- Lifts one corner of a 75 g toy quadcopter. This is the hand that turns clockwise seen from above; two per craft, 400,000 a year.
- Datum: top face of the motor, z up along the shaft.
- Shaft: 1 mm round, plain, ending at z 5. The part must push on by hand tool and hold without glue.
- A cap round the shaft reaches z 1.0 and has a 3.8 mm hole.
- Guard ring: bore 53 mm at its narrowest, top edge at z 8.8. Blade tips must stay below that edge. Spokes under the blades rise to z 1.9 at the ring.
- Thrust: 18.6 g at 23,000 rpm in the hover, on no more than 1 mN m. Top speed 31,000 rpm.
- It will hit walls, furniture and fingers.

Crashes decide the material: polypropylene blades bend and spring back. One moulding includes the hub.

The diameter is 47.9 mm, which leaves 2.5 mm to the ring's bore. Blade angle falls from about 33° at the hub to 10° at the tip, because the tip moves fastest. The chord is widest, 8.5 mm, near half radius. Thickness runs from 1 mm to 0.6 mm, with blunt 0.25 mm edges that fill in the mould and are kinder to fingers. The tips have rounded corners and turn about 0.5 mm below the ring's top edge.

At 31,000 rpm a blade of about 0.09 g, centred at 13 mm, pulls with 12 N. Over 3.7 mm² beside the hub that is about 3 MPa, which is low for this material.

The bore is 0.93 mm and 4.1 mm deep, 0.07 mm tight on the shaft over 3.8 mm, after a 0.3 mm lead-in. The stem's foot stands 0.9 mm clear of the motor. The 8 mm domed hub is cored from below to keep its wall near 0.7 mm.

The part in FreeCAD (millimetres):

```python
"""Propeller CW. Heights are from the foot of the stem, which stands 0.9 above the brief's datum, the motor's top face."""

import FreeCAD as App
import Part
from FreeCAD import Vector
from math import hypot, radians, tan

PP_WALL = 0.7
RIB_DRAFT = 0.6
GAP = 0.1
MOTOR_LENGTH = 20
MOTOR_Z = 2.3
SHAFT_LENGTH = 5
PROP_Z, HUB_R, HUB_Z, DOME_Z, STEM_D, PROP_BORE_D = 23.2, 4, 4, 7.1, 2.8, 0.93
BLADE_EDGE, BLADE_CAMBER, BLADE_TIP_R = 0.25, 0.05, 1
BLADE = [  # radius, leading edge ahead and high, trailing edge behind and high, thickness
    (2.4, 1.0, 7.3, 2.2, 4.9, 1), (6, 1.7, 7.7, 3.8, 4.5, 1), (9.6, 2.1, 7.9, 5.1, 4.3, 1), (13.2, 2.3, 7.8, 5.6, 4.6, 1),
    (16.8, 2.3, 7.6, 4.9, 5.3, 0.9), (20.4, 2.1, 7.4, 3.4, 6.0, 0.8), (24, 1.7, 7.2, 1.6, 6.6, 0.6)]


def slope(angle):
    return tan(radians(angle))


def post(x, y, d, root, tip, draft=RIB_DRAFT):
    """A drafted pin along z, d across at its tip."""
    height = abs(tip - root)
    return Part.makeCone(d / 2, d / 2 + height * slope(draft), height, Vector(x, y, tip), Vector(0, 0, root - tip))


def blade_line(row, lift=0):
    """Leading edge, middle and trailing edge of one blade section's camber line; the blade lies along +x and turns clockwise."""
    radius, ahead, lead_z, behind, trail_z, thickness = row
    chord = hypot(ahead + behind, lead_z - trail_z)
    middle = (lead_z + trail_z) / 2 + BLADE_CAMBER * chord
    steep = chord / (ahead + behind)
    return [Vector(radius, -ahead, lead_z + lift * BLADE_EDGE / 2),
            Vector(radius, (behind - ahead) / 2, middle + lift * steep * thickness / 2),
            Vector(radius, behind, trail_z + lift * BLADE_EDGE / 2)]


def make_blade():
    sections = []
    for row in BLADE:
        upper, lower = blade_line(row, 1), blade_line(row, -1)
        sections.append(Part.Wire([
            Part.Arc(*upper).toShape(),
            Part.LineSegment(upper[2], lower[2]).toShape(),
            Part.Arc(*lower[::-1]).toShape(),
            Part.LineSegment(lower[0], upper[0]).toShape()]))
    blade = Part.makeLoft(sections, True, False, False, 8)  # solid, not ruled, not closed, degree up to 8

    # The tip's round corners
    tip = BLADE[-1][0] - GAP / 2
    low = -2 * DOME_Z
    outline = Part.makePolygon([Vector(0, -tip, low), Vector(tip, -1.4, low), Vector(tip, 1.4, low), Vector(0, tip, low), Vector(0, -tip, low)])
    plan = Part.Face(outline).extrude(Vector(0, 0, 4 * DOME_Z))
    corners = [e for e in plan.Edges if e.BoundBox.ZLength > DOME_Z and e.CenterOfMass.x > tip / 2]
    plan = plan.makeFillet(BLADE_TIP_R, corners)
    return blade.common(plan)


def make_propeller_cw():
    hub = Part.makeCylinder(HUB_R, DOME_Z - HUB_Z, Vector(0, 0, HUB_Z))
    dome = Part.makeSphere(HUB_R, Vector(0, 0, DOME_Z), Vector(0, 0, 1), 0, 90, 360)
    hub = hub.fuse(dome).removeSplitter()
    blade = make_blade()
    propeller = hub.multiFuse([blade, blade.rotated(Vector(0, 0, 0), Vector(0, 0, 1), 180)]).removeSplitter()

    # The hub is cored from below, round the stem
    core_r = HUB_R - PP_WALL
    core = Part.makeCone(core_r, core_r - GAP, DOME_Z + 0.6 - (HUB_Z - 1), Vector(0, 0, HUB_Z - 1)).multiFuse([
        Part.makeCone(core_r - GAP, core_r - 0.7, 1.4, Vector(0, 0, DOME_Z + 0.6)),
        Part.makeCone(core_r - 0.7, 1, 1.1, Vector(0, 0, DOME_Z + 2))])
    propeller = propeller.cut(core)
    propeller = propeller.fuse(post(0, 0, STEM_D - 2 * GAP, DOME_Z + 3.3, 0)).removeSplitter()

    # Bore for a 1 mm motor shaft, 0.07 tight
    bore_r, depth = PROP_BORE_D / 2, MOTOR_Z + MOTOR_LENGTH + SHAFT_LENGTH - PROP_Z
    bore = Part.makeCone(bore_r + 0.3, bore_r, 0.3).fuse(Part.makeCylinder(bore_r, depth - 0.3, Vector(0, 0, 0.3)))
    return propeller.cut(bore).removeSplitter()


result = make_propeller_cw()
Part.show(result)
```
